Each driven wheel of a small tracked robot has a split rim, and this is its outer half, which takes up to 60 N·m from the axle and passes it to the inner half; the wheel carries about 400 N in mud and grit, and 120 halves are needed a year. Measured outward from the wheel's middle plane, the 20 mm axle has a shoulder at −5 and ends at 25.5, with a 6 × 6 key, round-ended and 22 long, between 1 and 23, and a 36 mm washer under an M8 screw clamps the wheel against that shoulder. The inner half meets this one at 0, with a 64 mm bore, a 7 mm flange and five M6 threads on a 110 mm circle; the tyre's bead, of 156 mm bore, reaches out to 27 and up to 173 mm diameter, and must be stretched and squeezed so that it stays put.

Everything that must run true is round, so I turn the rim from 6061-T6 bar. A 160 mm seat stretches the tyre's 156 mm bore, and a lip 172 mm across starts at 26, which squeezes the bead by 1 mm.

The hub runs from −5 to 26, half a millimetre past the axle's end, so the washer clamps the hub and not the axle. Its rear end is a 63.9 mm spigot that centres the inner half.

At 60 N·m the key presses with 60 / 0.010 = 6 kN. On 16 mm of straight flank, 2.5 mm high, that is 150 MPa, which 6061-T6 bears. The keyway is broached.

Solid aluminium between hub and rim would be dead weight. I mill five dishes down to a 3 mm web and leave five ribs 4 mm thick and 20 high. Corner radii of 6.5 suit a 12 mm cutter, and each M6 screw sits in the middle of a dish.

CAD program (CadQuery, mm):

```python
"""Outer rim."""

import math
import cadquery as cq


def polar(r, angle, about=(0, 0)):
    return (about[0] + r * math.cos(math.radians(angle)), about[1] + r * math.sin(math.radians(angle)))


CLEARANCE = {6: 6.6}
KEYS = {20: (6, 6, 3.5)}  # DIN 6885 by shaft: width, height, depth of seat
LEAD_IN = 0.5
SLIP = 0.03
RIM_R, RIM_LIP_R, RIM_WALL, RIM_BEAD, RIM_HALF = 80, 86, 2.5, 26, 29
RIM_WEB = 3
RIM_PILOT = 64
RIB_T = 4
RIB_H = 20
RIBS = 5
HUB_D = 54
HUB_H = 26
RIM_SPIGOT = 5
AXLE_D = 20


def keyway_top(shaft):
    return shaft / 2 + KEYS[shaft][1] - KEYS[shaft][2] + 0.2


inside = RIM_R - RIM_WALL
bore = (AXLE_D + SLIP) / 2
pilot = (RIM_PILOT - 0.1) / 2

rim = (
    cq.Workplane("XZ")
    .polyline([
        (bore, HUB_H),
        (bore, -RIM_SPIGOT + LEAD_IN),
        (bore + LEAD_IN, -RIM_SPIGOT),
        (pilot - LEAD_IN, -RIM_SPIGOT),
        (pilot, -RIM_SPIGOT + LEAD_IN),
        (pilot, 0),
        (RIM_R - LEAD_IN, 0),
        (RIM_R, LEAD_IN),
        (RIM_R, RIM_BEAD),
        (RIM_LIP_R, RIM_BEAD),
        (RIM_LIP_R, RIM_HALF - 1),
        (RIM_LIP_R - 1, RIM_HALF),
        (inside + 2, RIM_HALF),
        (inside, RIM_HALF - 2),
        (inside, RIB_H),
        (HUB_D / 2, RIB_H),
        (HUB_D / 2, HUB_H),
    ])
    .close()
    .revolve(360, (0, 0), (0, 1))
)

# Dished between five ribs; z = 0 is the wheel's middle
root = polar(RIB_T / 2 / math.sin(math.pi / RIBS), 180 / RIBS)
sector = (
    cq.Workplane("XY", origin=(0, 0, RIM_WEB))
    .polyline([root, polar(200, 0, root), polar(200, 360 / RIBS, root)])
    .close()
    .extrude(RIB_H - RIM_WEB)
)
dish = (
    cq.Workplane("XY", origin=(0, 0, RIM_WEB))
    .circle(inside - 0.5)
    .circle((HUB_D + 1) / 2)
    .extrude(RIB_H - RIM_WEB)
    .intersect(sector)
    .edges("|Z")
    .fillet(6.5)
)
for k in range(RIBS):
    rim = rim.cut(dish.rotate((0, 0, 0), (0, 0, 1), k * 360 / RIBS))

bolts = (
    cq.Workplane("XY")
    .polarArray(110 / 2, 180 / RIBS, 360, RIBS)
    .circle(CLEARANCE[6] / 2)
    .extrude(RIM_WEB)
)
keyway = cq.Workplane("XY", origin=(0, 0, -RIM_SPIGOT)).box(
    keyway_top(AXLE_D), KEYS[AXLE_D][0], RIM_SPIGOT + HUB_H, centered=(False, True, False)
)

result = rim.cut(bolts).cut(keyway)
```
